A robot's welding torch has a bent copper conductor that is live and soft after brazing. This part surrounds it, carries the knocks, and must itself stay dead. Distances start at the front face of the plug in which the conductor sits.

- The conductor, with its insulating sleeve, is 15 mm across. It runs straight to a corner 80 mm ahead and turns there by 45°, at 70 mm centre-line radius.
- The part begins 2 mm ahead of the plug and ends 136 mm beyond the corner.
- Its rear 25 mm sits in an insulating bush, which fills a 21 mm socket and needs a wall of at least 1.5 mm.
- At the front an insulator, 21 mm across, covers the last 4 mm.
- 150 N sideways at the nozzle's mouth, 263 mm from the socket, must not bend it for good.
- Heat and spatter from the arc.
- 1,500 a year.

The bush leaves at most 18 mm outside, and the sleeved conductor needs 15 mm inside. A stainless tube of 17.46 × 1.2 mm fits between them, with a 15.06 mm bore.

The load makes 150 × 0.263 = 39.5 N m at the socket. The tube's section modulus is 233 mm³, so the stress is 169 MPa even if the soft copper helps nothing, against about 205 MPa yield for annealed 304. The tube is joined without heat, so that strength is kept, and stainless stands the spatter without paint.

The 70 mm radius is four times the tube's diameter, an easy bend. A rigid bent tube could not be threaded over a bent conductor, so it goes on straight, over conductor and sleeve, and the three are bent together. The copper and its sleeve then also support the thin wall from inside.

The part in FreeCAD (millimetres):

```python
"""Neck jacket."""

import math
import FreeCAD as App
import Part
from FreeCAD import Vector

TORCH_OFFSET = 158
NECK_START = 285
NECK_INSERT = 7
JACKET_D = 17.462
JACKET_WALL = 1.2
NECK_BEND_R = 70
NECK_ANGLE = 45
NECK_CORNER_X = 345
NOZZLE_L = 73
SOCKET_DEPTH = 55
PLUG_L = 35
NECK_BUSH_FLOOR = 2
JACKET_END = -8
BUSH_RIM = 5
HOLDER_COLLAR = 2
NECK_END = -BUSH_RIM - HOLDER_COLLAR
PLUG_END = NECK_START - SOCKET_DEPTH + PLUG_L
NECK_REACH = TORCH_OFFSET / math.sin(math.radians(NECK_ANGLE)) - 6  # from the neck's corner to the nozzle's mouth


def disc(d, x):
    return Part.Face(Part.Wire(Part.makeCircle(d / 2, Vector(x, 0, 0), Vector(1, 0, 0))))


NECK_TANGENT = NECK_BEND_R * math.tan(math.radians(NECK_ANGLE / 2))
NECK_LEGS = NECK_CORNER_X - PLUG_END + NECK_INSERT - NECK_TANGENT, NECK_REACH - NOZZLE_L + NECK_END - NECK_TANGENT
JACKET_FROM, JACKET_BORE = NECK_INSERT + NECK_BUSH_FLOOR, JACKET_D - 2 * JACKET_WALL


def neck_sweep(d, skip=0, more=0):
    """It runs along x and bends toward -z; x = 0 is the conductor's rear end, 7 mm behind the plug's front face."""
    start, angle = NECK_LEGS[0], math.radians(NECK_ANGLE)
    centre, axis = Vector(start, 0, -NECK_BEND_R), Vector(0, 1, 0)
    direction = Vector(math.cos(angle), 0, -math.sin(angle))

    rear = disc(d, skip).extrude(Vector(start - skip, 0, 0))
    turn = disc(d, start).revolve(centre, axis, NECK_ANGLE)
    end = disc(d, start)
    end.rotate(centre, axis, NECK_ANGLE)
    front = end.extrude(direction * (NECK_LEGS[1] + more))
    return rear.multiFuse([turn, front]).removeSplitter()


def make_neck_jacket():
    """The dead outer tube, which no flame touches: with the conductor it bears 55 N m, or 210 N at the nozzle's mouth, where 150 N are asked."""
    outer = neck_sweep(JACKET_D, JACKET_FROM, JACKET_END - NECK_END)
    bore = neck_sweep(JACKET_BORE, JACKET_FROM, JACKET_END - NECK_END)
    return outer.cut(bore)


result = make_neck_jacket()
Part.show(result)
```
